Please design the bottom of the hull for a 2.3 t tracked carrier. We need 60 a year. Datum: x from the centreline, y rearward, z up from level ground.

It closes the space between two side plates whose inner faces are at x = ±180. Their lower edges run level at z = 324 back to y = 1010, and rise in front of y = -548 towards the nose. The front plate's rear face is at y = -692, and your underside meets it at z = 450. The level part has its underside at z = 332.

Four guide tubes cross above it, their lowest line at z = 345. Their grease nipples point down to z = 334.5 at (80, -285), (80, 65), (-80, -55) and (-80, 315). The engine's sump, 230 wide, hangs over y = 370 to 770 and must be reached from below. A removable guard, 320 × 400, closes that access with six M8 screws at x = ±140 and y = 400, 580 and 760. The hull may ground on a stump with 11 kN.

The floor must close the hull, take a knock from below and still let people service the engine and guides. I cut it from 10 mm S355 and fold it once, so floor and sloping front are one piece with no seam where stumps hit. The inside bend radius is 15 mm. It is 360 mm wide, to fit between the side plates for welding.

Clear of the sump window, treated as a strip built in at both sides, 11 kN in the middle gives 11,000 × 360/8 = 0.5 kN m. Over a 360 mm length of 10 mm plate that is about 83 MPa.

A 220 × 320 mm window with 40 mm corner radii gives access to the sump and leaves a rim for the guard. The six M8 threads are cut straight into the plate, which is thick enough to need no nuts. Four 24 mm holes sit under the grease nipples. They are essential, because the nipples reach down into the plate's thickness, and they also let a grease gun on.

CAD program (CadQuery, mm):

```python
"""Hull floor."""

from math import atan2, cos, sin, tan
import cadquery as cq

BOTH = (1, -1)
HULL_HALF, HULL_T = 190, 10
HULL_IN = HULL_HALF - HULL_T
FLOOR_Z = 332
TAIL_Y = 1010
NOSE_Y = -698
NOSE_T = 6
CHIN_Z = 450
GLACIS_Y = -545
BELLY_SCREWS = [(x, y) for x in (-140, 140) for y in (400, 580, 760)]
SLIDE_Y = {1: (-285, 65), -1: (-55, 315)}
GREASE_X = 80
BEND_R = 15  # inside radius

front_y = NOSE_Y + NOSE_T
slope = atan2(CHIN_Z - FLOOR_Z, GLACIS_Y - front_y)
inner_y = GLACIS_Y + HULL_T * tan(slope / 2)

# the folded sheet
part = (
    cq.Workplane("YZ")
    .polyline([
        (front_y, CHIN_Z),
        (GLACIS_Y, FLOOR_Z),
        (TAIL_Y, FLOOR_Z),
        (TAIL_Y, FLOOR_Z + HULL_T),
        (inner_y, FLOOR_Z + HULL_T),
        (front_y + HULL_T * sin(slope), CHIN_Z + HULL_T * cos(slope)),
    ])
    .close()
    .extrude(HULL_IN, both=True)
    .edges(cq.selectors.NearestToPointSelector((0, GLACIS_Y, FLOOR_Z)))
    .fillet(BEND_R + HULL_T)
    .edges(cq.selectors.NearestToPointSelector((0, inner_y, FLOOR_Z + HULL_T)))
    .fillet(BEND_R)
)

# way to the sump
sump = (
    cq.Workplane("XY", origin=(0, BELLY_SCREWS[1][1], FLOOR_Z))
    .rect(220, 320)
    .extrude(HULL_T)
    .edges("|Z")
    .fillet(40)
)

floor = cq.Workplane("XY", origin=(0, 0, FLOOR_Z))
screws = floor.pushPoints(BELLY_SCREWS).circle(4).extrude(HULL_T)

# way to the guides' grease nipples
grease = (
    floor.pushPoints([(s * GREASE_X, y) for s in BOTH for y in SLIDE_Y[s]])
    .circle(12)
    .extrude(HULL_T)
)

result = part.cut(sump).cut(screws).cut(grease)
```
